Design a bumper that keeps a 24 g toy drone's propellers off walls. Datum: the centre of the body's seam, z up. Four propellers, 31 mm across, turn at x, y = ±17 with their tips at about z = 10.4.

Under each motor the body ends in a round spigot, 8.4 mm across, from a shoulder at z = −4.7 down to −10.8. Two opposite spurs on it reach a radius of 4.85 mm, with flat tops at z = −8.9 and a sloping lead-in below. The bumper is fitted from below and stays on.

A separate cage covers the rotors from above. Its four split pins, 2.6 mm across, come down on the diagonals 47.1 mm from the centre; their barbs catch under a face at z = 8, and their heads rest at z = 11.

Keep within 80 x 80 mm in plan, as the drone also rides on a car. It must flex and recover. 100,000 a year.

A bumper that flexes and snaps on wants a tough plastic, so it is one moulding in PA6. A band 1 mm thick and 3 mm high runs round all four rotors, 75 mm across and 3.9 mm outside the blade tips in plan. It ends just under the blades' plane: it keeps walls away but is no shroud.

Four collars slide over the spigots with 0.2 mm or a little more a side, so all four go on together despite moulding scatter. The bore of 8.9 mm catches the spurs by 0.4 mm a side. To pass them, the 0.8 mm collar wall ovals by 0.8 mm: 2.1 x 0.8 x 0.8 / (2 x 4.85²) = 3% strain in a free ring. But such a ring narrows across by 0.92 x 0.8 = 0.73 mm, and the spigot leaves it only 8.9 − 8.4 = 0.5 mm. So the collar bears on the spigot's flanks and bends more sharply at the spurs, to 4 to 5%. PA6 takes that once or twice when it has taken up moisture, but has little in hand when dry from the mould: the bumpers must be conditioned before they are fitted.

Two curved struts, 1.5 mm thick, join each collar to the band and pass below and outside the propeller. Eyes at the four corners take the cage's pins, with a flared mouth on top to guide them in.

The model, in FreeCAD:

```python
"""Guard."""

import math
import FreeCAD as App
import Part
from FreeCAD import Vector

PITCH = 34
QUADRANTS = [(1, 1), (-1, 1), (-1, -1), (1, -1)]
PODS = [(i * PITCH / 2, j * PITCH / 2) for i, j in QUADRANTS]
FLOOR_Z = -4.6
SPIGOT_Z = FLOOR_Z - 0.1
LOBE_R, WAIST_R, WAIST_ANGLE, BAND_T, BAND_ZS = 20.5, 30, 17, 1, (6.5, 9.5)
COLLAR_ZS, COLLAR_D, COLLAR_BORE, STRUT_D, STRUT_ASIDE = (-8.8, SPIGOT_Z), 10.5, 8.9, 1.5, 3.8
STRUT = [(2.4, -5.7), (11, -3.3), (16.4, 0.8), (18.8, 6), (19.15, 9.2)]  # (outward from the motor, z)
EYE_AT = 47.1
EYE_D = 4.7
EYE_ZS = (8, 11)
PIN_D = 2.6
GUARD_SEAM = EYE_ZS[0] + 0.4


def corners_of(half):
    """The whole plan from its half with y >= 0."""
    return [(x, -y, *rest) for x, y, *rest in half] + [c for c in half[::-1] if c[1]]


def outline(corners, inset=0.0, z=0.0):
    """A closed wire of lines and arcs through corners (x, y, radius), drawn in by inset."""
    spots = [Vector(c[0], c[1], z) for c in corners]
    hand = math.copysign(1, sum(a.cross(b).z for a, b in zip(spots, spots[1:] + spots[:1])))
    turns = []
    for k, (spot, (_, _, r)) in enumerate(zip(spots, corners)):
        u, v = (spot - spots[k - 1]).normalize(), (spots[(k + 1) % len(spots)] - spot).normalize()
        bend = u.cross(v).z * hand
        if abs(bend) < 1e-6:
            continue
        spot = spot + Vector(-u.y - v.y, u.x + v.x, 0) * (hand * inset / (1 + u.dot(v)))
        r = max(r - math.copysign(1, bend) * inset, 0.1) if r else 0
        half = math.acos(u.dot(v)) / 2
        setback = r * math.tan(half)
        mid = spot + (v - u).normalize() * (r * (1 / math.cos(half) - 1))
        turns.append((spot - u * setback, mid, spot + v * setback, r))
    edges = []
    for (a, mid, b, r), after in zip(turns, turns[1:] + turns[:1]):
        if r:
            edges.append(Part.Arc(a, mid, b).toShape())
        edges.append(Part.LineSegment(b, after[0]).toShape())
    return Part.Wire(edges)


def stack(corners, *levels):
    """A drafted body on that outline, through levels (z, inset)."""
    return Part.makeLoft([outline(corners, inset, z) for z, inset in levels], True, True)


def oblong(w, h, r, x=0, y=0):
    return [(x + i * w / 2, y + j * h / 2, r) for i, j in ((-1, -1), (1, -1), (1, 1), (-1, 1))]


def turned(profile):
    """A body of revolution about z from (radius, z) points."""
    points = [Vector(r, 0, z) for r, z in profile]
    face = Part.Face(Part.makePolygon(points + points[:1]))
    return face.revolve(Vector(0, 0, 0), Vector(0, 0, 1), 360)


def frame(x, y, angle):
    """A frame at (x, y), turned about z."""
    return App.Placement(Vector(x, y, 0), App.Rotation(Vector(0, 0, 1), angle))


def pod_places():
    """Each pod's frame, with x outward along its arm."""
    return [frame(x, y, math.degrees(math.atan2(y, x))) for x, y in PODS]


def guard_plan():
    a = math.radians(WAIST_ANGLE)
    reach = PITCH / 2 * (math.cos(a) - math.sin(a)) + LOBE_R
    waist, corner = reach / math.cos(a), reach / (math.cos(a) - math.sin(a))
    return corners_of([(waist, 0, WAIST_R), (corner, corner, LOBE_R), (0, waist, WAIST_R), (-corner, corner, LOBE_R), (-waist, 0, WAIST_R)])


def strut_line():
    curve = Part.BSplineCurve()
    curve.interpolate(
        Points=[Vector(r, 0, z) for r, z in STRUT],
        InitialTangent=Vector(1, 0, 0),
        FinalTangent=Vector(0.09, 0, 1),
    )
    return curve.toShape()


(low, high), (foot, top), seam, line = BAND_ZS, COLLAR_ZS, STRUT[0][1], strut_line()
r, bore = COLLAR_D / 2, COLLAR_BORE / 2

section = Part.Circle(Vector(STRUT[0][0], 0, STRUT[0][1]), Vector(1, 0, 0), STRUT_D / 2).toShape()
strut = Part.Wire([line]).makePipeShell([Part.Wire([section])], True, False)

guard = stack(guard_plan(), (low, 0.04), (GUARD_SEAM, 0), (high, 0.03))
guard = guard.cut(stack(guard_plan(), (low, BAND_T), (high, BAND_T - 0.06)))

collar = turned([(0, foot), (r - 0.06, foot), (r, seam), (r - 0.02, top), (0, top)])
collar_bore = turned([(0, foot), (bore + 0.04, foot), (bore, seam), (bore + 0.01, top), (0, top)])
for place in pod_places():
    guard = guard.fuse(collar.transformed(place.toMatrix()))
    for side in (-1, 1):
        strut_place = place * frame(0, 0, side * 45) * frame(0, side * STRUT_ASIDE, 0)
        guard = guard.fuse(strut.transformed(strut_place.toMatrix()))
    guard = guard.cut(collar_bore.transformed(place.toMatrix()))

eye_root = stack(oblong(1.4, 3, 0, -EYE_D / 2 - 0.1), (GUARD_SEAM, 0), (EYE_ZS[1], 0.06))
eye = turned([(PIN_D / 2 + 0.05, EYE_ZS[0]), (EYE_D / 2, EYE_ZS[0]), (EYE_D / 2, GUARD_SEAM), (EYE_D / 2 - 0.05, EYE_ZS[1]), (PIN_D / 2 + 0.25, EYE_ZS[1]), (PIN_D / 2 + 0.1, EYE_ZS[1] - 0.3)])
for angle in (45, 135, 225, 315):
    place = frame(0, 0, angle) * frame(EYE_AT, 0, 0)
    guard = guard.fuse(eye_root.transformed(place.toMatrix()))
    guard = guard.fuse(eye.transformed(place.toMatrix()))

result = guard.removeSplitter()
Part.show(result)
```
